A foam tyre on a small robot's hub needs an outer stop that fingers can lock and release. Outward from the hub's flange face, the 15 mm barrel has a groove 10.5 mm in diameter from 15.95 to 17.8 mm, an 11 mm square up to 19 mm, and then two lugs, 15 mm across their round ends and 11 mm over their flats, up to 20.5 mm. The tyre is 19.05 mm wide when free, of firm foam with a modulus of about 1 MPa, and should stay slightly squeezed by the part. Yearly need: 300, for indoor use.

All the locking features are on the hub, so a flat plate is enough. It is laser cut from 1.5 mm 5052-H32, with no bends.

The thickness follows from the groove. At 1.5 mm the plate turns in the 1.85 mm groove with 0.35 mm to spare. Locked under the lugs, it squeezes the foam by 1.55 mm. That is 8 % of its width and presses back with roughly 16 N over the ring between the 15 mm barrel and the 22 mm edge.

The slot is 11.3 mm wide with ends on a 15.3 mm circle, so it passes the lugs with 0.15 mm a side. After a quarter turn the same slot width fits over the square, which centres the plate and keeps it from turning.

Six shallow notches round the edge give fingers a hold. They leave 2.35 mm of metal at the slot's ends.

The part in FreeCAD (millimetres):

```python
"""Retainer."""

import FreeCAD as App
import Part
from FreeCAD import Vector

HUB_FLANGE_D = 22
BARREL_D = 15
LUG_FLATS = 11
RETAINER_T, RETAINER_PLAY, GRIP_D, GRIPS = 1.5, 0.3, 4, 6

retainer = Part.makeCylinder(HUB_FLANGE_D / 2, RETAINER_T)

# finger grips
grip = Part.makeCylinder(GRIP_D / 2, RETAINER_T, Vector(HUB_FLANGE_D / 2 + GRIP_D / 4, 0, 0))
for i in range(GRIPS):
    retainer = retainer.cut(grip.rotated(Vector(0, 0, 0), Vector(0, 0, 1), i * 360 / GRIPS))

# barrel opening, with its seam turned into the part the flats remove
opening = Part.makeCylinder((BARREL_D + RETAINER_PLAY) / 2, RETAINER_T)
opening.rotate(Vector(0, 0, 0), Vector(0, 0, 1), 90)
flats = Part.makeBox(
    HUB_FLANGE_D,
    LUG_FLATS + RETAINER_PLAY,
    RETAINER_T,
    Vector(-HUB_FLANGE_D / 2, -(LUG_FLATS + RETAINER_PLAY) / 2, 0),
)
retainer = retainer.cut(opening.common(flats))

result = retainer.removeSplitter()
Part.show(result)
```
